We need a housing for the switchgear of a 48 V vehicle, slung under its frame, 100 a year. It has to keep out splashing water (IP44).

Two frame rails, 40 mm wide, run fore and aft with their centres 215 mm either side of the middle. Their undersides are the datum height. Each has two M5 nuts, 60 mm ahead of and behind the box's centre. Cross members leave 109 mm ahead of that centre and 126 behind at rail height. An axle rises below, so stay within 120 mm.

Inside go a circuit board of 120 x 150 on 12 mm standoffs (holes 110 x 100), two converters of 74 x 70 x 32 that shed heat through their base, a contactor 56 high and a fuse block of 84 x 44. The last four each take two M5 screws, 50 apart. Leads leave forward and rearward through four M32 glands each way. Everything is plugged in and serviced from above.

Access is from above and the fixings are overhead, so the box is an open tray with lips at rail height and a lid that drops between the rails.

It is folded from 3 mm 5052 aluminium, which spreads the converters' heat and needs no coating. Outside it is 340 x 170 mm and 98 deep. The end lips are 60 mm wide, reach under the rails and take the four M5 screws. The long sides have 22 mm lips, which keep it 107 mm from its centre, inside the 109 available. Six clinch nuts in those lips hold the lid.

Each long wall has four 32.4 mm holes, centred 35 mm below the rails, where the glands' nuts clear both the floor and the upper bend. The floor is drilled for the board and the four units.

The walls meet corner to corner with a gap of about 0.7 mm. I seal those seams with sealant, since welding thin aluminium would warp the lips that the lid seals on. The seams are wider at their ends: the bend reliefs leave holes of about 4 mm at the floor's corners, and between the lips the gap opens to about 9 mm. The sealant has to fill both, and come up level with the lips so that the lid's seal lies on it.

The model, in CadQuery:

```python
"""Control box."""

from math import sqrt
import cadquery as cq

DECK_Z = 580
SIDES = (1, -1)  # right and left, or front and rear
TUBE = 40
DECK_T = 2
FRAME_TOP = DECK_Z - DECK_T
FRAME_UNDER = FRAME_TOP - TUBE
RAIL_X = 215
TRAY_T, TRAY_W, TRAY_L, TRAY_Z, TRAY_SCREW_Y, BOX_LIP = 3, 340, 170, 440, 60, 22
BOARD_AT = (-100, 0)
BOARD_HOLES = (110, 100)
CONVERTER_AT, CONTACTOR_AT, FUSE_AT, SWITCHGEAR_HOLES = ((10, 41), (10, -41)), (110, -41), (110, 41), 50
SIGNAL_GLAND_X = (-128, -72)
POWER_GLAND_X = (10, 110)
GLAND_D = 32
BOX_PORT_Z = 503
LID_SCREW_X = (-140, 0, 140)
CLEAR = {3: 3.4, 4: 4.5, 5: 5.5, 6: 6.6, 8: 9, 10: 11}
CLINCH = {4: (5.4, 7.9), 5: (6.4, 8.7)}  # hole and body of self-clinching nuts


def corners(length, width, at=(0, 0)):
    return [(at[0] + a * length / 2, at[1] + b * width / 2) for a in SIDES for b in SIDES]


def pair(length, at=(0, 0)):
    return [(at[0] + a * length / 2, at[1]) for a in SIDES]


def holes(d, points, plane="XY", reach=200):
    """Cutters for through holes: reach is how far they run to each side of the plane."""
    return cq.Workplane(plane).pushPoints(points).circle(d / 2).extrude(reach, both=True)


def tray_wall(plane, reach, foot, width, lip):
    """A wall of a tray that hangs under the main rails, with its lip turned outward. plane: that of its section;
    reach: to its inner face; foot: its width in the lower bend."""
    t, rise = TRAY_T, FRAME_UNDER - TRAY_Z
    q = sqrt(0.5)
    step = 2 * t + 1  # the wall widens above the lower bend
    inner, outer = reach, reach + t

    bend = (
        cq.Workplane(plane)
        .moveTo(inner - t, 0)
        .threePointArc((inner - t + 2 * t * q, 2 * t - 2 * t * q), (outer, 2 * t))
        .lineTo(outer, step)
        .lineTo(inner, step)
        .lineTo(inner, 2 * t)
        .threePointArc((inner - t + t * q, 2 * t - t * q), (inner - t, t))
        .close()
        .extrude(foot / 2, both=True)
    )
    wall = (
        cq.Workplane(plane)
        .moveTo(inner, step)
        .lineTo(inner, rise - 2 * t)
        .threePointArc((outer + t - 2 * t * q, rise - 2 * t + 2 * t * q), (outer + t, rise))
        .lineTo(outer + lip, rise)
        .lineTo(outer + lip, rise - t)
        .lineTo(outer + t, rise - t)
        .threePointArc((outer + t - t * q, rise - 2 * t + t * q), (outer, rise - 2 * t))
        .lineTo(outer, step)
        .close()
        .extrude(width / 2, both=True)
    )
    return bend.union(wall)


SWITCHGEAR_SCREWS = [p for at in (*CONVERTER_AT, CONTACTOR_AT, FUSE_AT) for p in pair(SWITCHGEAR_HOLES, at)]
LID_SCREWS = [(x, s * (TRAY_L / 2 + BOX_LIP - 8)) for x in LID_SCREW_X for s in SIDES]


def make_control_box():
    """Its walls meet corner to corner. The origin is under the middle of its floor, 98 below the rails' undersides; x is to the right, y forward."""
    t = TRAY_T
    flat_x, flat_y = TRAY_W / 2 - 2 * t, TRAY_L / 2 - 2 * t
    side = tray_wall("XZ", flat_x + t, 2 * flat_y - 2, 2 * (flat_y + t) - 1, RAIL_X + 15 - TRAY_W / 2)
    front = tray_wall("YZ", flat_y + t, 2 * flat_x - 2, 2 * (flat_x + t) - 1, BOX_LIP)
    gland_points = [(x, BOX_PORT_Z - TRAY_Z) for x in SIGNAL_GLAND_X + POWER_GLAND_X]
    return (
        cq.Workplane("XY")
        .box(2 * flat_x, 2 * flat_y, t, centered=(True, True, False))
        .union(side)
        .union(side.mirror("YZ"))
        .union(front)
        .union(front.mirror("XZ"))
        .cut(holes(CLEAR[5], corners(2 * RAIL_X, 2 * TRAY_SCREW_Y)))
        .cut(holes(GLAND_D + 0.4, gland_points, "XZ"))
        .cut(holes(CLINCH[5][0], LID_SCREWS))
        .cut(holes(CLEAR[5], SWITCHGEAR_SCREWS))
        .cut(holes(4.2, corners(*BOARD_HOLES, BOARD_AT)))
    )


result = make_control_box()
```
